- Keeps a hoist rope's end socket in the middle of its pin, under the trolley of a logging carriage.
- The pin is 34.98 mm in diameter and crosses between two cheek plates whose inner faces are 80 mm apart.
- The socket's eye is 22 mm thick and 66 mm across, and sits midway. One spacer goes on each side of it.
- The socket must stay free to swing 40 degrees each way.
- The rope may push the socket sideways with up to 2 kN. The pin carries the rope's pull.
- Outdoors, wet, with no greasing.
- 12 a year.

Each side has (80 − 22) / 2 = 29 mm between cheek and eye. I make the spacer 28.5 mm long, which leaves 1 mm in all, so the socket swings freely but can't wander.

The bore is 35.3 mm and slides over the pin by hand. The outside is 44 mm, well inside the 66 mm eye, so the whole end face bears. After the 0.5 mm chamfers that face is about 420 mm², and 2 kN presses it at 5 MPa. Mild steel is ample.

It is a plain ring, so it is turned from tube: parted off, faced and chamfered at all four edges. Zinc plating keeps it from rusting to the pin.

CAD program (build123d, mm):

```python
"""Socket spacer."""

import math
from functools import cache
from build123d import *

AXLE_D = 35
TROLLEY_HALF = 40
SOCKET_T = 22


def polar(centre, radius, angle):
    return (centre[0] + radius * math.cos(math.radians(angle)), centre[1] + radius * math.sin(math.radians(angle)))


def heading(a, b):
    return math.degrees(math.atan2(b[1] - a[1], b[0] - a[0]))


def closed(corners):
    """A face from corners (start, middle, end); a sharp corner has all three in one place."""
    edges = []
    for (start, middle, end), (after, _, _) in zip(corners, corners[1:] + corners[:1]):
        if math.dist(start, end) > 1e-6:
            edges.append(Edge.make_three_point_arc(start, middle, end))
        if math.dist(end, after) > 1e-6:
            edges.append(Edge.make_line(end, after))
    face = Face(Wire(edges))
    return face if face.normal_at().Z > 0 else -face


def outline(points):
    """A polygon through (x, y), or (x, y, radius) for a rounded corner."""
    corners = []
    for before, here, after in zip(points[-1:] + points[:-1], points, points[1:] + points[:1]):
        radius = here[2] if len(here) > 2 else 0
        back = heading(here, before)
        half = ((heading(here, after) - back + 180) % 360 - 180) / 2
        sine = abs(math.sin(math.radians(half)))
        leg = radius * math.cos(math.radians(half)) / sine
        corners.append((polar(here, leg, back), polar(here, radius / sine - radius, back + half), polar(here, leg, back + 2 * half)))
    return closed(corners)


def turned(profile):
    """A round piece from its half section (radius, z)."""
    with BuildPart() as part:
        with BuildSketch(Plane.XZ):
            add(outline(profile))
        revolve(axis=Axis.Z)
    return part.part


def sleeve(outside, inside, length, edge=0.8):
    """The half section of a tube from z = 0, chamfered at all four edges."""
    r, s = outside / 2, inside / 2
    return [(s + edge, 0), (r - edge, 0), (r, edge), (r, length - edge), (r - edge, length), (s + edge, length), (s, length - edge), (s, edge)]


@cache
def make_socket_spacer():
    return turned(sleeve(44, AXLE_D + 0.3, TROLLEY_HALF - SOCKET_T / 2 - 0.5, 0.5))


result = make_socket_spacer()
```
